A quadcopter carries its flight pack below the frame, on this tray. Ten are needed a year.

Take the tray's centre as datum, x to the craft's left and y to the rear. Four round legs of 8 mm diameter come down at x = ±47.1, y = ±56.4 mm, each with an M3 thread in its end. Under each leg a rubber foot of 9.5 mm diameter screws up through the tray on an M3 stud.

The pack is 34 mm wide, 105 mm long and 24 mm high, weighs 185 g and lies lengthwise on the centre. One strap, 20 mm wide and 1.2 mm thick, goes round pack and tray at mid-length. In a hard landing the pack presses down with about 100 N.

It flies outdoors in dry weather, and every gram costs hover time.

I use the same 2 mm FR4 as the frame's plates, so the board shop routes the tray in the same order.

The body is 100 × 116 mm. Ears of 10.5 mm diameter at its corners cover the legs and feet, and blend into the edges with 3 mm radii. Each has a 3.2 mm hole.

Two strap slots, 24 × 2.5 mm, start exactly at the pack's sides, so the strap runs straight down and holds the pack sideways.

The rest is lightened. Twenty-two slots down each side take out about 7 g, and two windows of 20 × 28 mm take out more. There is also a slot at each end. Across the windows 55 mm of width remains, with a section modulus of 37 mm³. The landing brings 50 N × 38.6 mm = 1,930 N mm there, or 53 MPa, which glass-epoxy carries easily.

CAD program (CadQuery, mm):

```python
"""Battery tray."""

import math
import cadquery as cq

ARMS = (315, 225, 135, 45)  # front left, front right, rear right, rear left
M3_HOLE = 3.2
PLATE_T = 2
RIM_BOLT = (73.2, 6.6)  # two bolts at the frame's rim for each arm: distance along the arm from the centre, and to each side of it
SLOT_W = 2.5
LEG_SIDES = (-1, 1, -1, 1)  # which of each arm's rim bolts goes into a leg
TRAY, TRAY_EAR, TRAY_BLEND = (100, 116), 10.5, 3
TRAY_SLOTS, TRAY_SLOT_PITCH, TRAY_SLOT_L, TRAY_SLOT_X, TRAY_END_SLOT_Y = 22, 4.5, 18, 30.5, 52
TRAY_WINDOW, TRAY_WINDOW_Y, TRAY_CORNER = (20, 28), 28, 4
BATTERY = (34, 105, 24)
STRAP_SLOT_L = 24


def turned(angle, along, beside=0):
    """x and y of a point given along and beside the direction of angle."""
    c, s = math.cos(math.radians(angle)), math.sin(math.radians(angle))
    return along * c - beside * s, along * s + beside * c


LEGS = [turned(a, RIM_BOLT[0], side * RIM_BOLT[1]) for a, side in zip(ARMS, LEG_SIDES)]
STRAP_SLOT_X = (BATTERY[0] + SLOT_W) / 2

windows = (
    cq.Sketch()
    .push([(0, -TRAY_WINDOW_Y), (0, TRAY_WINDOW_Y)])
    .rect(*TRAY_WINDOW)
    .reset()
    .vertices()
    .fillet(TRAY_CORNER)
)

ears = cq.Workplane("XY").pushPoints(LEGS).circle(TRAY_EAR / 2).extrude(PLATE_T)

tray = (
    cq.Workplane("XY")
    .rect(*TRAY)
    .extrude(PLATE_T)
    .union(ears)
    .edges("|Z")
    .filter(
        lambda e: abs(abs(e.Center().x) - TRAY[0] / 2) < 0.01
        or abs(abs(e.Center().y) - TRAY[1] / 2) < 0.01
    )
    .fillet(TRAY_BLEND)
)

result = (
    tray.faces(">Z")
    .workplane(origin=(0, 0, PLATE_T))
    .pushPoints(LEGS)
    .hole(M3_HOLE)
    .rarray(2 * TRAY_SLOT_X, TRAY_SLOT_PITCH, 2, TRAY_SLOTS)
    .slot2D(TRAY_SLOT_L, SLOT_W)
    .cutThruAll()
    .pushPoints([(0, -TRAY_END_SLOT_Y), (0, TRAY_END_SLOT_Y)])
    .slot2D(STRAP_SLOT_L, SLOT_W)
    .cutThruAll()
    .pushPoints([(-STRAP_SLOT_X, 0), (STRAP_SLOT_X, 0)])
    .slot2D(STRAP_SLOT_L, SLOT_W, 90)
    .cutThruAll()
    .placeSketch(windows)
    .cutThruAll()
)
```
